When a gripper opens, a steel screw head runs against a fixed steel tip. This small part softens the blow.
- It sits in a cup in the screw head: 6.6 mm wide and 4 mm deep, with a groove 7.4 mm wide and 1.5 mm high at the floor.
- The tip it meets is flat and wider than the cup.
- The cup's steel rim must take over the thrust before the buffer is squeezed by more than a tenth of its height.
- A 3 mm hexagon key has to pass through to a socket in the cup's floor.
- It must stay in place without glue and be replaceable by hand.
- Grease and 5 to 60 °C; 10 million blows; 600 a year.

Height decides how hard this part works. At 4.4 mm it stands 0.4 mm out of the cup, so the rim takes the thrust after a squeeze of 9%.

It is a ring. The 3.6 mm bore passes the key, whose corners measure about 3.5 mm. The 6.2 mm body leaves 0.2 mm all round in the cup, and with the bore that gives the squeezed material somewhere to go. A foot 7.2 mm wide and 1.4 mm high is pushed through the 6.6 mm mouth and springs out into the groove; its chamfered edge starts it.

Polyurethane of 95 Shore A is firm enough to turn and stands grease. At 600 a year it is turned and parted from rod, with no mould to pay for.

CAD program (CadQuery, mm):

```python
"""Stop buffer."""

import cadquery as cq

LEAD = 0.5  # chamfer that starts the foot into the cup
BUFFER_D, BUFFER_ID, BUFFER_T, BUFFER_FOOT_D, BUFFER_FOOT = 6.2, 3.6, 4.4, 7.2, 1.4

foot = BUFFER_FOOT_D / 2
buffer = (
    cq.Workplane("XZ")
    .polyline([
        (BUFFER_ID / 2, 0), (foot - LEAD, 0), (foot, LEAD), (foot, BUFFER_FOOT), (BUFFER_D / 2, BUFFER_FOOT),
        (BUFFER_D / 2, BUFFER_T), (BUFFER_ID / 2, BUFFER_T)])
    .close()
    .revolve(360, (0, 0, 0), (0, 1, 0))
)

result = buffer
```
